200 a year: the moving part of a screw-driven linear stage. Datum: mid-length, centreline, and the stage's seat plane; x points away from the motor.

- Wheels: three a side, 14.8 mm across and 6.35 mm wide, centred at y ±13.55 and z 18, on studs with 5 mm shanks. Their shoulders bear up at z 28. Four studs are eccentric by 0.4 mm and are set and locked from above.
- Drive: screw axis at z 22. The nut has an M10 × 1 thread 7.5 mm long and a body 12 × 15 mm, and must not unscrew. It pushes with 235 N.
- A 12 mm coupling on that axis reaches 28 mm into the stage; at home the carriage's end is 1 mm inside it.
- Load on top, at z 36: M6 at (±12.5, ±25), dowels of 3 mm at (0, ±27); 10.2 N m of roll.
- Home magnet, 3 × 2 mm, in the motor-side end at y 25, z 31.
- Room: 68 mm long, 66 mm wide.

Between the studs' shoulders and the load there are 8 mm, so the carriage is a plate of that thickness, 64 × 65 mm, with the nut's block hanging from it in one piece.

The block is 8 mm long and 15 mm wide. Its root is 7 mm above the screw's axis: 235 × 7 / (15 × 8² / 6) = 10 MPa, which is low. It sits 11 mm off the middle, so at home it is 12 mm from the coupling; in the middle it would be 1 mm away. Nut and coupling both reach z 28, so a groove 1 mm deep in the underside clears them. A set screw from above locks the nut's thread.

The wheels stand at x −22, 0 and 22. Above each stud is a well 13.5 mm wide and 4 mm deep, which hides the nut and lets a socket in. 4 mm of plate stays under it, and 3 mm where its rim laps 0.7 mm over the groove.

It is milled from 6061 bar in three set-ups.

The part in build123d (millimetres):

```python
"""Carriage."""

from build123d import *

REAM_STOCK, REAM_RUN_OUT = 0.2, 0.6  # on the diameter; drilled beyond a blind reamed hole
LEAD_IN = 0.3
PRESS, SLIP = -0.02, 0.02  # on the hole that a dowel is pressed into, and on a stud's, which goes in by hand
PEG_D = 3
PEG_DEEP = 4
STAGE_W, STAGE_H = 65, 36
CARRIAGE_L = 64
CHANNEL_W = 49
SLOT_PITCH = 50
SLOT_ROWS = 25
RAIL_RIDGE = 5
AXIS_Z = 22
SENSOR_AT = (25, 31)
MAGNET_D = 3
MAGNET_H = 2
GLUE_GAP = 0.1
CARRIAGE_UNDER = 28
CARRIAGE_HOLES = [(x, y) for x in (-SLOT_ROWS / 2, SLOT_ROWS / 2) for y in (-SLOT_PITCH / 2, SLOT_PITCH / 2)]
CARRIAGE_DOWELS = [(0, -27), (0, 27)]  # they square the load to the carriage
NUT_BLOCK, NUT_BLOCK_X, NUT_BLOCK_Z, TUNNEL_W, TUNNEL_R, TUNNEL_Z = (8, 15), 11, 14.5, 15, 3.5, 29  # at home the block is 12 clear of the coupling
ROLLER_ROOT = 11.9
ROLLER_X = 22
ROLLER_Y = CHANNEL_W / 2 - RAIL_RIDGE - ROLLER_ROOT / 2
ROLLERS = [(x, y) for y in (-ROLLER_Y, ROLLER_Y) for x in (-ROLLER_X, 0, ROLLER_X)]
PLAIN_STUDS = [(x, y) for x, y in ROLLERS if x and y > 0]  # these two set the carriage's line; the others are eccentric, and are turned from above until their wheels bear
STUD_THREAD = 5
ECCENTRIC = 0.4
STUD_HOLES = [(x + ECCENTRIC * ((x, y) not in PLAIN_STUDS), y) for x, y in ROLLERS]
STUD_WELL, STUD_WELL_DEEP = 13.5, 4  # room for a socket on the stud's nut
NUT_THREAD = 10
ON_BASE = (Align.CENTER, Align.CENTER, Align.MIN)
HANGING = (Align.CENTER, Align.CENTER, Align.MAX)


def facing(point, normal):
    """A place at point whose z points along normal."""
    return Plane(origin=point, z_dir=normal).location


def at_level(points, z, up=1):
    return [facing((x, y, z), (0, 0, up)) for x, y in points]


def at_end(points, x, way, z0=0):
    return [facing((x, y, z0 + z), (way, 0, 0)) for y, z in points]


def drill(places, d, depth, lead_in=0):
    with Locations(*places):
        Cylinder(d / 2, depth, align=HANGING, mode=Mode.SUBTRACT)
        if lead_in:
            Cone(d / 2, d / 2 + lead_in, lead_in, align=HANGING, mode=Mode.SUBTRACT)


def ream(places, d, depth, fit=PRESS):
    """A blind hole for a dowel of diameter d, with its lead-in and the drill's run-out under it."""
    drill(places, d + fit, depth, LEAD_IN)
    drill(places, d - REAM_STOCK, depth + REAM_RUN_OUT)


with BuildPart() as carriage:
    with Locations((0, 0, STAGE_H)):
        Box(CARRIAGE_L, STAGE_W, STAGE_H - CARRIAGE_UNDER, align=HANGING)
    with BuildSketch(Plane.XY.offset(CARRIAGE_UNDER)):  # it passes over the coupling and the nut
        with Locations((NUT_BLOCK_X, 0)), GridLocations(CARRIAGE_L + NUT_BLOCK[0], 0, 2, 1):
            RectangleRounded(CARRIAGE_L, TUNNEL_W, TUNNEL_R)
    extrude(amount=TUNNEL_Z - CARRIAGE_UNDER, mode=Mode.SUBTRACT)
    with Locations((NUT_BLOCK_X, 0, NUT_BLOCK_Z)):
        Box(*NUT_BLOCK, CARRIAGE_UNDER - NUT_BLOCK_Z, align=ON_BASE)
    drill(at_end([(0, AXIS_Z)], NUT_BLOCK_X + NUT_BLOCK[0] / 2, 1), NUT_THREAD, NUT_BLOCK[0])
    drill(at_level([(NUT_BLOCK_X, 0)], STAGE_H), 3, STAGE_H - AXIS_Z)
    drill(at_level(CARRIAGE_HOLES, STAGE_H), 6, STAGE_H - CARRIAGE_UNDER)
    drill(at_level(STUD_HOLES, CARRIAGE_UNDER, -1), STUD_THREAD + SLIP, STAGE_H - CARRIAGE_UNDER, LEAD_IN)
    drill(at_level(STUD_HOLES, STAGE_H), STUD_WELL, STUD_WELL_DEEP)
    ream(at_level(CARRIAGE_DOWELS, STAGE_H), PEG_D, PEG_DEEP)
    drill(at_end([SENSOR_AT], -CARRIAGE_L / 2, -1), MAGNET_D + GLUE_GAP, MAGNET_H)

result = carriage.part
```
